- Senses outlet pressure in a gas regulator and is the only barrier between the gas and the spring chamber.
- Heights are from the body's lip, which is 18.5 mm inside and 20.8 mm outside.
- A steel ring of the same two diameters clamps the rim from above. Its outer edge is broken by 0.3 mm, and it leaves a room 0.8 mm high over the 18.5 mm opening.
- A plate with a 10 mm round foot presses on the centre. It moves 0.25 mm down and at most 0.2 mm up.
- A 1.5 mm valve stem touches the centre from below, at height 0 when the valve is shut.
- The gas must act on about 160 mm², so that 6 bar balances the setting spring.
- Below: nitrogen or argon at 0 to 6 bar, sometimes vacuum. Above: air.
- Helium leak at most 1e-9 mbar l/s; no rubber. Make 1,000 a year.

A flat foil clamped at its rim must stretch before its centre can move, and that would spoil the pressure setting. I press one shallow fold between the flat centre and the rim, so the foil can flex through the 0.25 mm stroke.

The flat centre is 10 mm across, to match the plate's foot. The fold fills the space out to 18.5 mm. The gas then acts on a circle about midway, 14.25 mm across: 160 mm², or 96 N at 6 bar.

The fold rises 0.3 mm, away from the gas, so pressure puts it in tension. Its radius is about 7.7 mm, and 0.6 MPa × 7.7 / 0.08 gives 58 MPa. The 0.08 mm thickness keeps it supple; twice that would be eight times as stiff in bending.

The flat rim is 20.8 mm across, with 0.85 mm of its width clamped metal to metal. The foil is hard-rolled nickel alloy, C-22 or the similar C-276, which resists corrosion, blanked and pressed. Its fatigue life has to be tested.

The part in OpenSCAD (millimetres):

```openscad
// Regulator diaphragm.

$fn = 96;

REG_RIM_D = 20.8;
REG_CHAMBER_D = 18.5;
REG_FOIL = 0.08;
PAD_D = 10;
FOLD_H = 0.3;

rim_d = REG_RIM_D;
thickness = REG_FOIL;

fold_steps = 24;

// One face of the foil, from the axis over the fold to the chamber's edge
function fold(z) =
    let (
        half = (REG_CHAMBER_D - PAD_D) / 4,
        middle = (REG_CHAMBER_D + PAD_D) / 4,
        r = (half * half + FOLD_H * FOLD_H) / (2 * FOLD_H),
        sweep = asin(half / r)
    )
    [
        [0, z],
        [PAD_D / 2, z],
        for (i = [1 : fold_steps - 1])
            let (a = sweep * (2 * i / fold_steps - 1))
            [middle + r * sin(a), z + FOLD_H - r * (1 - cos(a))],
        [REG_CHAMBER_D / 2, z]
    ];

function reversed(points) = [for (i = [len(points) - 1 : -1 : 0]) points[i]];

rotate_extrude()
    polygon(concat(
        fold(0),
        [[rim_d / 2, 0], [rim_d / 2, thickness]],
        reversed(fold(thickness))
    ));
```
